A palletizing robot's swing drive needs the large gear that turns its reducer's input; 3,000 a year. The input hub is 132 mm across, with a 95.96 mm spigot standing 6 mm above its face and eight M8 threads, 18 mm deep, on a 116 mm circle, and a fixed 85 mm cable pipe passes through the middle. The driving pinion has 30 teeth of module 2, lies 156 mm off the axis and spans from 2 mm below the hub's face to 26 mm above it; the gear sees up to 219 N m at about 620 rpm, in grease.

The centre distance fixes the teeth: 2 × 156 / 2 − 30 = 126. I make the gear 24 mm wide, so the pinion overlaps it by 2 mm on each side.

At the peak the tooth force is 219 / 0.126 = 1,740 N, which bends the teeth with about 80 MPa. Case-hardened 16MnCr5 takes that easily, and its hard flanks resist wear. The blank is turned, drilled, hobbed and hardened; the 96 mm bore is ground afterwards, because it centres the gear on the spigot. It also clears the pipe by 5.5 mm all round.

Eight M8 screws hold it. With some 25 kN each and a friction of 0.1, they carry 8 × 25 × 0.1 × 58 = 1,160 N m, so no key is needed. Counterbores 9 mm deep sink their heads below the upper face and leave 15 mm of steel under them.

The model, in FreeCAD:

```python
"""Centre gear."""

import math
import FreeCAD as App
import Part
from FreeCAD import Vector

LEAD_IN = 0.5
MODULE, BACKLASH = 2, 0.12
teeth, bore, width = 126, 96, 24


def polar(radius, angle):
    return Vector(radius * math.cos(math.radians(angle)), radius * math.sin(math.radians(angle)), 0)


def circle_of(count, d, start=0):
    return [polar(d / 2, start + k * 360 / count) for k in range(count)]


def drilled(spots, d, wide, depth, sink):
    """Clearance holes through depth, counterbored by sink."""
    holes = []
    for spot in spots:
        holes.append(Part.makeCylinder(d / 2, depth, spot))
        holes.append(Part.makeCylinder(wide / 2, sink, spot + Vector(0, 0, depth - sink)))
    return holes


def flank(teeth, radius, module=MODULE):
    """Half the angle that a 20 degree involute tooth spans at a radius."""
    pitch_r = module * teeth / 2
    base = pitch_r * math.cos(math.radians(20))

    def involute(r):
        a = math.acos(min(base / r, 1))
        return math.tan(a) - a

    return math.degrees((math.pi * module / 2 - BACKLASH) / (2 * pitch_r) + involute(pitch_r) - involute(radius))


def hobbed(teeth, width):
    """Spur teeth about Z, the first on +x."""
    radii = [MODULE * (teeth / 2 + k) for k in (-1.25, 0, 1)]
    edges = []
    for k in range(teeth):
        rise, fall, following = [
            [polar(r, n * 360 / teeth + way * flank(teeth, r)) for r in radii]
            for n, way in ((k, -1), (k, 1), (k + 1, -1))
        ]
        edges += [
            Part.Arc(*rise).toShape(),
            Part.LineSegment(rise[-1], fall[-1]).toShape(),
            Part.Arc(*fall[::-1]).toShape(),
            Part.LineSegment(fall[0], following[0]).toShape(),
        ]
    return Part.Face(Part.Wire(edges)).extrude(Vector(0, 0, width))


gear = hobbed(teeth, width).cut(Part.makeCylinder(bore / 2, width))

# Lead-in at both ends of the bore, whose rims are the only closed edges
rims = [e for e in gear.Edges if len(e.Vertexes) == 1]
gear = gear.makeChamfer(LEAD_IN, rims)

# M8 screw holes
gear = gear.cut(drilled(circle_of(8, 116, 22.5), 9, 15, width, sink=9))

result = gear
Part.show(result)
```
